I need the seat that joins a fixed wheel axle to the side plate of a cleaning robot's chassis. There are two per robot, so 6,000 a year.

Take the plate's outer face as zero. The plate is S235, 8 mm thick, with a 38.2 mm hole. The axle has a 20 mm journal that ends 19.5 mm inside zero. Its 30 mm collar bears at zero. A 6 × 6 × 14 key with round ends is centred 10 mm inside, sunk 3.5 mm into the axle. A nut with a 30 mm washer pulls the axle inward against your part. A brake is bolted flat on the plate's outer face, so nothing may stand out there.

The wheel puts 750 N on the axle, 69 mm outside zero, and the motor reacts with up to 30 N·m through the key. The area gets wet, and the chassis is coated as a whole.

An 8 mm plate alone is too short a seat for 750 N × 69 mm = 52 N·m of bending, so the boss lengthens the bore to 20 mm. That is also 0.5 mm more than the journal, so the nut clamps the boss and doesn't bottom on the axle.

It is turned from S235 bar, which welds readily to the plate. A 38 mm spigot, 8 mm long, centres it in the plate and ends flush outside, clear of the brake. Behind it a 48 mm shoulder lies on the plate's inner face, sets the depth and gives the weld its corner.

The 6 mm keyway is broached right through, 2.8 mm deep. At 30 N·m the key pushes with 3,000 N at the 10 mm radius. On its 8 mm straight length and 2.5 mm height that is 150 MPa, below the steel's 235, without counting the nut's friction.

The bore must stay free of the chassis's coat: powder 0.08 mm thick would narrow it to 19.84 mm, and the axle wouldn't go in. Welding can draw it in too. So it is reamed to 20 H7 after welding, then masked for coating together with the keyway and a 32 mm circle on each end face, where paint would settle under the collar and washer and slacken the nut. The rest of both faces lies open to the wet and is coated. These bare surfaces are greased against rust when the axle goes in.

The model, in build123d:

```python
"""Axle boss."""

from build123d import *

BASE_T = 8
AXLE_D = 20
BOSS_D, BOSS_SPIGOT, BOSS_L = 48, 38, 20
AXLE_KEY = (6, 14)


def block(x0, x1, y0, y1, z0, z1):
    return Solid.make_box(x1 - x0, y1 - y0, z1 - z0, Plane((x0, y0, z0)))


def turned(points, arc=360):
    """A profile of (radius, z) revolved about z; a third figure rounds that corner."""
    face = Face(Wire.make_polygon([(p[0], 0, p[1]) for p in points]))
    for r, z, corner in (p for p in points if len(p) > 2):
        face = face.fillet_2d(corner, face.vertices().sort_by_distance((r, 0, z))[:1])
    return Solid.revolve(face, arc, Axis.Z)


r = AXLE_D / 2
with BuildPart() as boss:
    add(turned([(r, -BOSS_L), (BOSS_D / 2, -BOSS_L), (BOSS_D / 2, -BASE_T), (BOSS_SPIGOT / 2, -BASE_T), (BOSS_SPIGOT / 2, -0.5), (BOSS_SPIGOT / 2 - 0.5, 0), (r + 0.5, 0), (r, -0.5)]))
    add(block(0, r + 2.8, -AXLE_KEY[0] / 2, AXLE_KEY[0] / 2, -BOSS_L, 0), mode=Mode.SUBTRACT)

result = boss.part
```
